On top of a sewer-curing machine's rear housing, a closed box must hold the main cable connector and give its 38 power wires room to turn down into the housing. The connector has an M42 x 1.5 thread 15 mm long, a 54 mm flange and a body reaching 22 mm in from the flange, and it faces out of the housing's end; from that end, the 120 mm long seat has a window 38 mm wide from 35 to 102 mm, and M4 threads at 9, 43, 77 and 111 mm, 26.5 mm either side of the centre, under a gasket 0.85 mm thick when pressed. It must stay tight outdoors, take an M4 earth stud, and be made 30 times a year.

The connector's flange sets the size: 54 mm of flange needs a face a little larger, so the box is 66 mm wide and 58 mm high. I mill it from solid 6061. One piece has no seams to leak, and 30 a year don't pay for a casting pattern.

The end wall is 15 mm thick, to give the M42 thread its full length. Elsewhere walls and roof are 3 mm. Eight M4 x 65 screws run down through the full height and reach 6 mm into the housing. Around the middle four I leave 10 mm wide ribs, and between the ribs the room widens from 44 to 60 mm for the wires.

The room is 55 mm deep. Its corners have a 6.5 mm radius, so that a stout 12 mm cutter can reach the bottom. The earth stud gets a 4.5 mm hole in the far end wall.

CAD program (CadQuery, mm):

```python
"""Connector box."""

import cadquery as cq

CLEAR = {2.5: 2.7, 3: 3.4, 4: 4.5, 5: 5.5, 6: 6.6}
HUB_L = 106
CAP_T = 14
COVER_W = 66
COVER_L = HUB_L + CAP_T
COVER_CORNER = 3
COVER_SCREW_T = 26.5
COVER_SCREW_AT = (9, 43, 77, 111)
BOX_H, BOX_ROOF, BOX_WALL, BOX_END, BOX_RIB, BOX_WAIST, BOX_CORNER = 58, 3, 3, 15, 10, 44, 6.5
CONNECTOR_THREAD = 42
COVER_SCREWS = [(side * COVER_SCREW_T, at) for side in (-1, 1) for at in COVER_SCREW_AT]


def rounded_block(width, start, end, height, corner):
    return (
        cq.Workplane("XY", origin=(0, (start + end) / 2, 0))
        .box(width, end - start, height, centered=(True, True, False))
        .edges("|Z")
        .fillet(corner)
    )


def box_room():
    height = BOX_H - BOX_ROOF
    room = rounded_block(BOX_WAIST, BOX_END, COVER_L - BOX_WALL, height, BOX_CORNER)
    for a, b in zip(COVER_SCREW_AT, COVER_SCREW_AT[1:]):
        start, end = max(a + BOX_RIB / 2, BOX_END), b - BOX_RIB / 2
        room = room.union(rounded_block(COVER_W - 2 * BOX_WALL, start, end, height, BOX_CORNER))
    return room


connector = (
    cq.Workplane("XZ", origin=(0, 0, BOX_H / 2))
    .circle(CONNECTOR_THREAD / 2)
    .extrude(-BOX_END)
)
earth = (
    cq.Workplane("XZ", origin=(0, COVER_L, BOX_H / 2))
    .circle(CLEAR[4] / 2)
    .extrude(BOX_WALL)
)
screws = (
    cq.Workplane("XY")
    .pushPoints(COVER_SCREWS)
    .circle(CLEAR[4] / 2)
    .extrude(BOX_H)
)

result = (
    rounded_block(COVER_W, 0, COVER_L, BOX_H, COVER_CORNER)
    .cut(box_room())
    .cut(screws)
    .cut(connector)
    .cut(earth)
)
```
